Keep spills and dust out of a robot's medicine cabinet: this is the upright seal along one side of its door.

- It lies on the door's flat inner face. Shut, that face stands 5.4 mm from the cabinet's steel flange.
- Measured from the door's centre line, the flange is flat from 203 to 230 mm. The seal may lie between 201 and 220 mm.
- At top and bottom it meets level seals of the same section at square corners. The outer edges of the four form a rectangle 436 × 947 mm.
- Shutting the door must take no more than 15 N over the whole 2.8 m of seal.
- The gap varies by a few tenths of a millimetre.
- Daily wiping with disinfectant.
- 300 a year.

A solid strip squeezed across 2.8 m would push far harder than 15 N, so I use a lip that bends. The section is extruded silicone of about 40 Shore A, which stands disinfectant and stays soft.

A foot 16 mm wide and 2 mm thick gives the adhesive its area. From the foot's outer edge a lip 1.5 mm thick leans toward the opening and stands 6.6 mm high. In a gap of 5.4 mm it bends back by 1.2 mm, enough to follow a gap that wanders by a few tenths. A lip 2 mm thick would push too hard. Only its outer 7.2 mm would be free to bend; the rest would be one with the foot. I take a modulus of 1.5 MPa, which acts as 2 MPa in a long strip, a second moment of 2³ / 12 = 0.67 mm³ and 0.86 for the lip's slope. That gives 3 × 2 × 0.67 × 1.2 / (7.2³ × 0.86) = 0.015 N per mm, or about 40 N for the whole door. The foot's own give may bring it down to 30 N, still twice the 15 N allowed.

So the lip is 1.5 mm thick. Its inner side starts 4 mm from the foot's outer edge and ends 1 mm below the lip's full height, which leaves 8.7 mm of lip free. The same sum, with a second moment of 1.5³ / 12 = 0.28 mm³, gives 3 × 2 × 0.28 × 1.2 / (8.7³ × 0.86) = 0.0036 N per mm, or about 10 N for the whole door, still to be tested. That counts on the level seals too, so I ask their designer for the same 1.5 mm lip, with its inner side at the same 4 mm and 1 mm; the sections then match at the corners.

With the foot's outer edge at 218 mm, the lip touches the flange about 205 mm from the centre line, on its flat part. The strip is cut to 947 mm and mitred at 45° at both ends, so the lip runs on round the corners.

CAD program (build123d, mm):

```python
"""Door seal."""

from build123d import *

SEAL_Z = (245, 1192)
SEAL_W = 16
SEAL_T = 6.6
SEAL_FOOT = 2


def half_section(outline, plane=Plane.XZ):
    with BuildSketch(plane) as section:
        with BuildLine():
            Polyline(*outline, close=True)
        make_face()
    return section.sketch


SEAL_SECTION = [(0, 0), (SEAL_FOOT, 0), (SEAL_T, SEAL_W - 4.5), (SEAL_T, SEAL_W - 3), (SEAL_T - 1, SEAL_W - 3), (SEAL_FOOT, 4), (SEAL_FOOT, SEAL_W), (0, SEAL_W)]  # from the door, and from its outer edge inward; the lip is 1.5 thick, so that the door shuts lightly
length = SEAL_Z[1] - SEAL_Z[0]

with BuildPart() as strip:
    extrude(half_section(SEAL_SECTION, Plane.XY), length / 2, both=True)
    extrude(half_section([(0, -length / 2), (length / 2, 0), (0, length / 2)], Plane.YZ), SEAL_T, both=True, mode=Mode.INTERSECT)

result = strip.part
```
